- Keeps transformer oil from leaving a porcelain bore where a brass terminal closes its top.
- Datum: the flat ground porcelain face. The bore's rounded mouth is 23.4 mm across there.
- Above it: a round pocket in the terminal, 38 mm across and 2.2 mm deep. The pocket's metal rim must land on the porcelain.
- Through the middle: a 19.05 mm copper stud, over which the seal is slid by hand.
- Clamping force 8.5 kN, of which most must stay on the rim.
- Mineral oil up to 95 °C at 0.5 bar; rain outside.
- Needed: 20,000 a year.

Hot mineral oil points to nitrile rubber. A flat ring cut from 70 Shore A sheet on a steel-rule die is enough, because the pocket does the shaping.

The pocket fixes the squeezed height at 2.2 mm, so the free thickness sets the squeeze: 3 mm gives 27%.

Rubber changes shape but not volume, so the outside diameter is set by the room. At 32 mm the ring fills 83% of the pocket. A ring of the full 38 mm would hold more rubber than the pocket and keep the metal rim off the porcelain.

At 32 mm it still covers 4.3 mm of flat seat outside the bore's mouth before it spreads. The 19.1 bore slides over the stud and centres the ring.

The part in CadQuery (millimetres):

```python
"""Terminal gasket."""

import cadquery as cq

TERMINAL_GASKET = 32, 19.1, 3  # sized for the terminal's pocket, and drawn at its free thickness


def flat_ring(outside, bore, thickness):
    return cq.Workplane("XY").circle(outside / 2).circle(bore / 2).extrude(thickness)


result = flat_ring(*TERMINAL_GASKET)
```
